This is the right-hand side of a two-motor gearbox. It carries one gear train and holds its motor. Axes in mm: x rearward from the output shaft, y up, z outward from the gearbox's centre plane.

- Output: brass eyelet, 3.7 across and 3 deep, at x 0, flange at z 20.6; up to 85 N radial.
- Fixed gear shaft: 3 diameter, at x 13.5, z 0.8 to 22.8.
- Gears: up to 21.8 across on both axes. On the output the outer face is at z 19.6, and a hub reaches z 20.2; on the gear shaft the wheels reach z 14.1, and only a pinion 7.3 across runs on to z 19.6.
- Motor: 20 high, 15 across flats, 25 long; axis z 8.25, front face x 30. It goes in from behind without tools.
- Centre wall: columns for 3 mm screws at (-12.8, -8.1), top z 17.1, and (25.4, ±8.4), top z 12.3. Sockets 3.05 across at (-14.5, 0) and (-13, 8.1), z 6.7.
- Chassis: underside at y 11.5, screw at x 6.4, z 25.1.
- The drive wheel's hub starts at z 31.7.
- Gears visible. 30,000 a year.

The gears need a deep box and the motor a shallow one, so the 1.5 mm wall steps in: its inner face is at z 20.6 over the gears and 15.8 over the motor, 0.05 mm off the flat. Polycarbonate is clear and tough enough for a snap, and injection moulding forms both.

The motor slides between two walls up to a fork round its front bearing. Behind it a springy arm hooks over the end cap with a 0.8 mm barb. The arm is 1.5 mm thick and 12.1 mm long to the barb, so the strain is 1.5 x 1.5 x 0.8 / 12.1² = 1.2 %.

The eyelet presses into a boss that runs on to z 31.3 and stops the drive wheel 0.4 mm later. The gear shaft has a blind seat, so the whole train can be stacked with the case on its outer face. Two pegged struts locate the centre wall. The chassis lug is an open fork, 1.8 mm thick.

CAD program (CadQuery, mm):

```python
"""Right case. It is drawn with z outward, as in the brief, and then mirrored about z = 0: in the finished solid outward is -z."""

import math
import cadquery as cq

DRAFT, ROUND_DRAFT = 0.6, 1
LEAN, ROUND_LEAN = math.tan(math.radians(DRAFT)), math.tan(math.radians(ROUND_DRAFT))
AXLE_Z = 19
MAIN_X = 42.5
CLEAR_D = 3.2
HUB_IN = 10.8
SHAFT_D = 3
GEAR_SHAFT_FROM = 0.8
GEAR_SHAFT_L = 22
DECK_TOP = 32.3
DECK_T = 1.8
DECK_UNDER = DECK_TOP - DECK_T
BLOCK_Y = 6.4
BLOCK_X = (5.2, 15.1, 25.1)
MODULE = 0.5
PINION_TEETH = 12
WHEEL_TEETH = 42
GEAR_SHAFT_Y = MODULE * (PINION_TEETH + WHEEL_TEETH) / 2  # under load the bearings' play adds 0.14
GEAR_W = 1.7
FINAL_W = 5
END_PLAY = 0.2
FACE_GAP = 0.5
COMPOUND_L = GEAR_W + FACE_GAP + FINAL_W
FIRST_Z = 7.2
FINAL_Z = FIRST_Z + COMPOUND_L + END_PLAY
SECOND_Z = FINAL_Z - FACE_GAP - GEAR_W
EYELET_D = 3.7
EYELET_SEAT_D = 3.68
CASE_H = DECK_UNDER - AXLE_Z
CASE_T = 1.5
CASE_Z, STRUT_Z, CRADLE_Z, COLLAR_Z = 20.6, 16.7, 15.8, 24.5
CASE_STEP = (16.8, 20.8)
NOSE_TUBES = (((-14.5, 0), 8), ((-13, 8.1), 6.4))
CASE_SCREWS = [((-12.8, -8.1), 6.6, CASE_Z), ((25.4, 8.4), 6.1, CRADLE_Z), ((25.4, -8.4), 6.1, CRADLE_Z)]
CASE_GRIP, STRUT_D, CENTRE_BOSS_Z, LUG_T = 5, 2.9, 6.7, 1.8
MOTOR_D = 20
MOTOR_L = 25
MOTOR_X, MOTOR_Y, CRADLE_END, MOTOR_BARB = 8.25, 30, 43, 0.8


def level(z):
    return cq.Workplane("XY", origin=(0, 0, z))


def upright(y):
    """The x-z plane at y; its normal points to -y."""
    return cq.Workplane("XZ", origin=(0, y, 0))


def polar(r, degrees):
    return r * math.cos(math.radians(degrees)), r * math.sin(math.radians(degrees))


def mirrored(half):
    """A whole closed outline from its +x half."""
    return [*half, *((-x, y) for x, y in reversed(half)), half[0]]


def corners(x0, x1, y0, y1):
    return [(x0, y0), (x1, y0), (x1, y1), (x0, y1)]


def drafted(z, points, height):
    """A drafted prism that stands on a level, or hangs from it; it narrows away from that level."""
    near = cq.Wire.makePolygon([cq.Vector(x, y, z) for x, y in points], close=True)
    far = near.offset2D(-abs(height) * LEAN, "intersection")[0].translate(cq.Vector(0, 0, height))
    return cq.Workplane(obj=cq.Solid.makeLoft([near, far], True))


def turned(profile, z, at):
    """Revolves an (r, z) profile about the upright axis through a point of a level."""
    return cq.Workplane("XZ", origin=(*at, z)).polyline(profile).close().revolve(360, (0, 0), (0, 1))


def boss(z, at, d, height):
    """A drafted round boss, or a drafted bore, d across at the level."""
    return turned([(0, 0), (d / 2, 0), (d / 2 - abs(height) * ROUND_LEAN, height), (0, height)], z, at)


def bore(z, at, d, depth, lead_in=0, straight=False):
    """A hole from a level, with a chamfer at its mouth; a deep one narrows, so that its core pin draws."""
    mouth = [(d / 2 + lead_in, 0), (d / 2, lead_in)] if lead_in else [(d / 2, 0)]
    end = d / 2 - (0 if straight or depth <= 3 else depth * LEAN * 1.15)
    return turned([(0, 0), *mouth, (end, depth), (0, depth)], z, at)


def case_plate(length):
    """A gearbox wall, round its two nose tubes and the screw column below them."""
    (low_x, low_y), low_d, _ = CASE_SCREWS[0]
    nose, nose_d = NOSE_TUBES[0]
    return (
        level(CASE_Z)
        .polyline([(length, -CASE_H), (length, CASE_H), (NOSE_TUBES[1][0][0], CASE_H), (-16.4, CASE_H - 2.2), (-16.4, low_y - 1.2), (low_x - 1.2, -CASE_H)])
        .close()
        .extrude(CASE_T)
        .union(level(CASE_Z).moveTo(*nose).circle(nose_d / 2 + 0.3).extrude(CASE_T))
        .union(level(CASE_Z).moveTo(low_x, low_y).circle(low_d / 2 + 0.3).extrude(CASE_T))
    )


def case_inner_face():
    """The (x, z) line of a case side's inner face, where it steps in to the motor."""
    return [(CASE_STEP[0], CASE_Z), (CASE_STEP[1], CRADLE_Z)]


def make_left_case():
    outer, cradle = CASE_Z + CASE_T, CRADLE_Z + CASE_T
    motor_end = MOTOR_Y + MOTOR_L + 0.1
    step = [*case_inner_face(), (CRADLE_END, CRADLE_Z), (CRADLE_END, cradle), (CASE_STEP[1] + 0.7, cradle), (CASE_STEP[0] + 0.7, outer), (CASE_STEP[0], outer)]
    case = case_plate(CASE_STEP[0]).union(upright(CASE_H).polyline(step).close().extrude(2 * CASE_H))

    # Motor cradle: the motor slides in from behind between two walls, up to a fork round its front bearing, and a springy arm hooks behind its end cap
    wall = [(MOTOR_Y, MOTOR_D / 2), (CRADLE_END - 1.5, MOTOR_D / 2), (CRADLE_END, MOTOR_D / 2 + 0.6), (CRADLE_END, CASE_H), (MOTOR_Y, CASE_H)]
    case = case.union(drafted(CRADLE_Z, wall, MOTOR_X - 4 - CRADLE_Z).mirror("XZ", union=True))
    case = case.union(drafted(CRADLE_Z, corners(MOTOR_Y - CASE_T, MOTOR_Y, -5.2, 5.2), MOTOR_X - 2 - CRADLE_Z))
    bearing = cq.Sketch().polygon(mirrored([(3.15, 0), (3.05, MOTOR_X + 3.05)])).vertices(">Y").fillet(3)
    case = case.cut(cq.Workplane("YZ", origin=(MOTOR_Y + 1, 0, 0)).placeSketch(bearing).extrude(-2 * CASE_T))
    arm_end = motor_end + 2.4
    arm = [(CRADLE_END, -6), (arm_end, -3.5), (arm_end, 3.5), (CRADLE_END, 6)]
    case = case.union(level(CRADLE_Z).polyline(arm).close().extrude(CASE_T))
    barb = [(motor_end, CRADLE_Z), (motor_end, CRADLE_Z - MOTOR_BARB), (motor_end + 0.6, CRADLE_Z - MOTOR_BARB), (arm_end, CRADLE_Z)]
    case = case.union(upright(3.5).polyline(barb).close().extrude(7))

    # Seats of the output eyelet and the gear shaft; the eyelet's boss runs on as a shoulder for the main sprocket
    shoulder = MAIN_X - HUB_IN - 2 * END_PLAY
    case = (
        case.union(boss(outer, (0, 0), 6.8, shoulder - outer))
        .cut(bore(CASE_Z, (0, 0), EYELET_SEAT_D, 3, 0.3))
        .cut(boss(shoulder, (0, 0), EYELET_D + 0.4, CASE_Z + 3 - shoulder))
    )
    thrust, floor = SECOND_Z + COMPOUND_L + END_PLAY, GEAR_SHAFT_FROM + GEAR_SHAFT_L
    case = (
        case.union(boss(CASE_Z, (GEAR_SHAFT_Y, 0), 5.6, thrust - CASE_Z))
        .union(boss(outer, (GEAR_SHAFT_Y, 0), 5.6, floor + CASE_T - outer))
        .cut(bore(thrust, (GEAR_SHAFT_Y, 0), SHAFT_D + 0.06, floor - thrust, 0.3, straight=True))
    )

    # Spare bearing bosses at the nose; their ribbed struts plug into the centre wall
    for (x, y), d in NOSE_TUBES:
        case = case.union(boss(CASE_Z, (x, y), d - 0.2, STRUT_Z - CASE_Z))
        r = d / 2 - 0.9
        cross = [(x + u, y + v) for k in range(4) for u, v in (polar(r, 90 * k - 14), polar(r, 90 * k + 14), polar(1.6, 90 * k + 45))]
        case = case.union(drafted(STRUT_Z, cross, CENTRE_BOSS_Z - STRUT_Z))
        case = case.union(turned([(0, 0), (STRUT_D / 2, 0), (STRUT_D / 2, -1.7), (STRUT_D / 2 - 0.3, -2), (0, -2)], CENTRE_BOSS_Z, (x, y)))
        top = COLLAR_Z if y == 0 else outer
        if top > outer:
            case = case.union(boss(outer, (x, y), d - 0.2, top - outer))
        case = case.cut(boss(top, (x, y), EYELET_D, STRUT_Z + CASE_T - top))
    case = case.cut(boss(STRUT_Z, (0, 0), MODULE * (WHEEL_TEETH + 2) + 0.7, thrust - STRUT_Z))  # room for the final gear
    for at, d, z in CASE_SCREWS:
        case = case.union(boss(z, at, d, CASE_T - CASE_GRIP))
        case = case.cut(bore(z + CASE_T - CASE_GRIP, at, CLEAR_D + 0.1, CASE_GRIP))

    # Forked lug under the deck
    reach = BLOCK_X[2] + 2.9 - outer
    lug = (
        cq.Workplane("XY", origin=(BLOCK_Y, CASE_H - LUG_T / 2, outer))
        .rect(2 * 4.8, LUG_T)
        .workplane(offset=reach)
        .rect(2 * 3.2, LUG_T - 2 * reach * LEAN)
        .loft(ruled=True)
    )
    fork = (
        cq.Sketch()
        .polygon(mirrored([(CLEAR_D / 2, BLOCK_X[2] - CLEAR_D / 2), (CLEAR_D / 2 + 0.1, outer + reach + 1)]))
        .vertices("<Y")
        .fillet(CLEAR_D / 2 - 0.02)
    )
    return case.union(lug).cut(cq.Workplane("XZ", origin=(BLOCK_Y, CASE_H + 1, 0)).placeSketch(fork).extrude(LUG_T + 2))


result = make_left_case().mirror("XY")
```
